Behind the wheel opening of a robot's base you would see frame and wires. This piece lines the opening on the left and ties the thin outer shell to the chassis. Datum: floor z = 0, x outward and y rearward from the robot's centre.

- Wheel: 150 x 45 mm, centre at y = -65, z = 75, inner face at x = 102; fitted from below.
- Axle holder: up to x = 99 and z = 101.
- Shell: 3 mm thick, inner face near x = 146 at z = 85 and 142 at z = 157 where it is widest, at y = 15; over the wheel's centre it is near x = 126 at z = 157. Its wheel arch has an 81 mm radius about the wheel centre. Ahead of that centre it is also cut away outward of x = 86, up to z = 156, with a 32 mm corner.
- Chassis: top face z = 85, 25 mm thick, with 4.5 mm holes at (126, 36) and (121, 148), screwed from below.
- Dirt from the wheel, knocks on the shell. 100 a year.

Lining and fixing can be one piece if it needs no mould, so it is printed in PA12 powder, painted black and glued into the shell with a 0.1 mm glue line.

The liner is 2 mm thick and follows the 81 mm arch, 6 mm clear of the tyre. Its inner wall stands at x = 84 to 86, but only above z = 102: the axle holder reaches 101, and the wheel must come in from below. Ahead of the wheel it takes up the 32 mm corner, so the shell's cut edge is backed there too.

From the arch a rail, 5 mm thick and 18 high, runs rearward along the shell's inside and stiffens its thin wall. It stands on the chassis by two feet, 12 mm wide and 11 high, that reach inward over the chassis holes. Each has a 3.2 mm hole for a 4 mm thread-forming screw from below, so no fastener shows on the outside.

The model, in FreeCAD:

```python
"""Left wheel well. Lines the arch; the rail behind it stands on the chassis."""

import math
import FreeCAD as App
import Part
from FreeCAD import Vector

WHEEL_Y = -65
WHEEL_D = 150
BODY_WALL = 3
GLUE = 0.1
LINER = 2
RAIL = 5
BASE_ROWS = ((22, 153, -155, 271, 2.2, 3, 15), (130, 147, -147, 265, 2.2, 2.95, 15), (244, 138, -137, 256, 2.2, 2.9, 15))
ARCH_R = 81
ARCH_X = 86
BROW_LOW = 102
BROW_R = 32
CHASSIS_Z = 60
CHASSIS_T = 25
FLOOR_Z = CHASSIS_Z + CHASSIS_T
COVER_LUGS = ((126, 36), (121, 148))
FAR = 600


def outline(*points):
    """Straight edges through the points."""
    return [Part.LineSegment(a, b).toShape() for a, b in zip(points, points[1:])]


def block(x0, x1, y0, y1, z0, z1):
    return Part.makeBox(x1 - x0, y1 - y0, z1 - z0, Vector(x0, y0, z0))


def section(z, half, front, back, full_front, full_back, widest):
    """A body's outline at the height z: fullness 2 is an ellipse, 3 a full oval."""
    points = []
    for a in (2 * math.pi * (k + 0.5) / 32 for k in range(32)):
        across, along = math.sin(a), math.cos(a)
        reach, full = (back - widest, full_back) if along > 0 else (widest - front, full_front)
        swell = (abs(across) ** full + abs(along) ** full) ** (-1 / full)
        points.append(Vector(half * across * swell, widest + reach * along * swell, z))
    curve = Part.BSplineCurve()
    curve.interpolate(Points=points, PeriodicFlag=True, Parameters=[float(k) for k in range(33)])
    return Part.Wire([curve.toShape()])


def even(rows, count=14):
    """Rows at even steps, on curves that pass through the given ones and never overshoot them."""
    steps = [math.hypot(b[0] - a[0], max(abs(v - u) for u, v in zip(a[1:4], b[1:4]))) for a, b in zip(rows, rows[1:])]
    rates = [[(v - u) / h for u, v in zip(a, b)] for a, b, h in zip(rows, rows[1:], steps)]
    slopes = [rates[0], *([2 * p * q / (p + q) if p * q > 0 else 0 for p, q in zip(a, b)] for a, b in zip(rates, rates[1:])), rates[-1]]
    for i in range(count):
        run, k = i * sum(steps) / (count - 1), 0
        while k < len(steps) - 1 and run > steps[k]:
            run, k = run - steps[k], k + 1
        t, h = run / steps[k], steps[k]
        yield [(1 + 2 * t) * (1 - t) ** 2 * a + t * (1 - t) ** 2 * h * p + t * t * (3 - 2 * t) * b + t * t * (t - 1) * h * q for a, b, p, q in zip(rows[k], rows[k + 1], slopes[k], slopes[k + 1])]


def skin(rows, wall=0.0):
    """A smooth body through the rows, or the room a wall further in."""
    inset = []
    for k, row in enumerate(rows):
        low, high = rows[max(k - 1, 0)], rows[min(k + 1, len(rows) - 1)]
        step = [wall * math.hypot(1, (high[i] - low[i]) / (high[0] - low[0])) for i in (1, 2, 3)]
        inset.append((row[0], row[1] - step[0], row[2] + step[1], row[3] - step[2], *row[4:]))
    return Part.makeLoft([section(*row) for row in even(inset)], True, False, False, 8)


def through_sides(face, start=-200, end=200):
    return face.translated(Vector(start, 0, 0)).extrude(Vector(end - start, 0, 0))


def arch(wall=0):
    """The wheel's arch, as seen from the side."""
    y0, y1 = WHEEL_Y - ARCH_R - wall, WHEEL_Y + ARCH_R + wall
    top = WHEEL_D / 2 + ARCH_R + wall
    r = ARCH_R + wall - 0.01
    s = r * (1 - math.sqrt(0.5))
    front, front_top = Vector(0, y0, top - r), Vector(0, y0 + r, top)
    back, back_top = Vector(0, y1, top - r), Vector(0, y1 - r, top)
    edges = [
        Part.Arc(front, Vector(0, y0 + s, top - s), front_top).toShape(),
        Part.LineSegment(front_top, back_top).toShape(),
        Part.Arc(back_top, Vector(0, y1 - s, top - s), back).toShape(),
        *outline(back, Vector(0, y1, -200), Vector(0, y0, -200), front),
    ]
    return Part.Face(Part.Wire(edges))


def glued(shape, rows):
    """What lies of shape inside a shell, a glue line from its wall."""
    return shape.common(skin(rows, BODY_WALL + GLUE))


def brow(wall=0):
    """The shell's cut ahead of the wheel, with its round corner, as seen from the front."""
    x = ARCH_X - wall
    top = WHEEL_D / 2 + ARCH_R + wall - 0.05
    r = BROW_R + wall
    s = r * (1 - math.sqrt(0.5))
    low, high = Vector(x, WHEEL_Y, top - r), Vector(x + r, WHEEL_Y, top)
    edges = [
        Part.Arc(low, Vector(x + s, WHEEL_Y, top - s), high).toShape(),
        *outline(high, Vector(2 * ARCH_X, WHEEL_Y, top), Vector(2 * ARCH_X, WHEEL_Y, BROW_LOW), Vector(x, WHEEL_Y, BROW_LOW), low),
    ]
    return Part.Face(Part.Wire(edges))


def through_front(face):
    return face.extrude(Vector(0, -100, 0))


outside, room = (through_sides(arch(wall), ARCH_X - wall).fuse(through_front(brow(wall))) for wall in (LINER, 0))
liner = outside.cut([room, block(0, ARCH_X, -FAR, FAR, -FAR, BROW_LOW), block(0, FAR, -FAR, WHEEL_Y, -FAR, BROW_LOW), block(0, FAR, -FAR, FAR, -FAR, FLOOR_Z + 1)])
rail = block(60, FAR, WHEEL_Y, COVER_LUGS[-1][1] + 6, FLOOR_Z, FLOOR_Z + 18).cut([skin(BASE_ROWS, BODY_WALL + GLUE + RAIL), through_sides(arch(LINER / 2))])
lugs = [block(x - 6, FAR, y - 6, y + 6, FLOOR_Z, FLOOR_Z + 11) for x, y in COVER_LUGS]
well = glued(liner.fuse([rail, *lugs]), BASE_ROWS)
well = well.cut([Part.makeCylinder(3.2 / 2, 11, Vector(x, y, FLOOR_Z)) for x, y in COVER_LUGS])

result = well.removeSplitter()
Part.show(result)
```
